Water that splashes a robot joint must not get in under its plastic cover. The joint's barrel, 116 mm outside with a 4 mm wall, ends in a plane tilted 24° from square, and the cover stands on its own posts 2 mm above that rim, held by only three M3 screws. The seal between them has to stay on the barrel when the cover comes off for service; 600 a year are needed.

The tilted cut turns the round wall into an ellipse, so the seal is a flat ring of 127 x 116 mm outside and 118 x 108 mm inside. It covers the rim exactly.

Three small screws in a plastic cover cannot squeeze solid rubber evenly round such a rim. Closed-cell EPDM foam yields easily and does not soak up water. At 3 mm thick it is pressed by a third in the 2 mm gap, which leaves some stroke for an uneven rim.

The sheet is adhesive on one side and stays on the barrel. A steel-rule die cuts the whole ring in one stroke.

CAD program (CadQuery, mm):

```python
"""Large cap gasket."""

import math
import cadquery as cq

# housing and cap
body_d = 116
rim_slope = 24
wall = 4
GASKET_T = 3


def tan(angle):
    return math.tan(math.radians(angle))


def gasket_radii():
    """Half axes of the outside and of the hole: the barrel's wall as the rim cuts it."""
    stretch = math.hypot(1, tan(rim_slope))
    return [(r * stretch, r) for r in (body_d / 2, body_d / 2 - wall)]


outside, hole = gasket_radii()
gasket = cq.Workplane("XY").ellipse(*outside).ellipse(*hole).extrude(GASKET_T)

result = gasket
```
